- Keeps a motor's coils off the iron of one stator slot; the winding runs at 460 V.
- Slot section, from the shaft's axis along the slot's centre line: mouth 3.2 wide from radius 19.8 to 22.1; behind the tooth shoes 6.1 wide at 21.8; straight flanks to a flat floor 13.6 wide at 35.8. Inner corners have radius 0.8; the shoes' edges, where the mouth opens into the slot, have 0.3.
- The iron is 76.3 long. A 1.2 mm insulating plate with the same slot lies on each end and must be lined too.
- A winding needle passes through the mouth and needs at least 2 mm.
- Nothing may stand into the rotor's bore, radius 19.8.
- It goes in from one end before winding and is later potted in resin.
- Heat: up to 155 °C at the winding.
- Twelve in each motor, 96,000 a year.

The section is the same from end to end, so one extrusion die makes it and a saw cuts it to 78.7 mm: the iron plus both end plates. PPSU stays stiff above 155 °C and keeps its shape round the tooth shoes.

The wall is 0.5 mm throughout. Two walls and 0.05 mm of play on each side leave 2.1 mm of the 3.2 mm mouth for the needle; a thicker wall would soon take its room. The channel does not stop behind the shoes. It wraps round them and runs down both sides of the mouth to 20 mm from the axis, so a leak from coil to iron there must first travel along the mouth. At each end the way is shorter: 1.2 mm down the seam between liner and end plate, which the resin has to fill. The channel ends 0.2 mm short of the bore, more than its play, and cannot touch the rotor. Outer corners of 0.75 mm follow the slot's 0.8 mm, which leaves 0.25 mm inside.

An outside of exactly the slot's size would have no play to slide through 76.3 mm of stacked sheets. So the outside is 0.05 mm smaller than the slot all round, with its tolerance to the small side. The first turns press the flanks out against the teeth, so the coils lose no room. The mouth leaves 2.1 mm for the needle, so the tolerances of outside and wall may together take no more than 0.1 mm there.

The part in build123d (millimetres):

```python
"""Slot liner. Lines the slot on +x."""

import math
from build123d import *

STATOR_BORE = 39.6
SLOTS = 12
LAYER_T = 0.35
LAYERS = 218
STACK_L = LAYER_T * LAYERS
TOOTH_W, TOOTH_TIP, SLOT_FLOOR, SLOT_MOUTH = 5.4, 21.8, 35.8, 3.2
SLOT_ANGLE = 180 / SLOTS
LINER_R, LINER_FROM = 0.3, 20  # the liner wraps round both shoes and down the mouth, 3 mm of creepage under the resin
LINER_T = 0.5
LINER_PLAY = 0.05  # all round, to slide through the stacked sheets
END_PLATE_T = 1.2


def polar(radius, angle):
    return radius * math.cos(math.radians(angle)), radius * math.sin(math.radians(angle))


def turned_by(point, angle):
    c, s = polar(1, angle)
    return point[0] * c - point[1] * s, point[0] * s + point[1] * c


def outline(points, plane=Plane.XY):
    """A closed outline through (x, y) or (x, y, corner radius)."""
    with BuildSketch(plane) as sketch:
        Polygon(*[p[:2] for p in points], align=None)
        for x, y, radius in (p for p in points if len(p) == 3):
            fillet(sketch.vertices().sort_by_distance((x, y, 0))[0], radius)
    return sketch.sketch


def slot_corners(inset=0, start=STATOR_BORE / 2 - 1):
    """One slot about +x, from its mouth in the bore; inset gives the outside and inside of its liner."""
    sin, cos = math.sin(math.radians(SLOT_ANGLE)), math.cos(math.radians(SLOT_ANGLE))
    mouth, shoe, flank, floor, hollow = SLOT_MOUTH / 2 - inset, TOOTH_TIP + inset, TOOTH_W / 2 + inset, SLOT_FLOOR - inset, LINER_R + LINER_T - inset
    low = [(start, -mouth), ((shoe - mouth * sin) / cos, -mouth, LINER_R + inset), (*turned_by((shoe, flank), -SLOT_ANGLE), hollow), (floor, (flank - floor * sin) / cos, hollow)]
    return low + [(x, -y, *r) for x, y, *r in reversed(low)]


LINER_L = STACK_L + 2 * END_PLATE_T


def liner_profile():
    return outline(slot_corners(LINER_PLAY, LINER_FROM) + slot_corners(LINER_PLAY + LINER_T, LINER_FROM)[::-1])


with BuildPart() as part:
    extrude(liner_profile(), LINER_L, dir=(0, 0, 1))

result = part.part
```
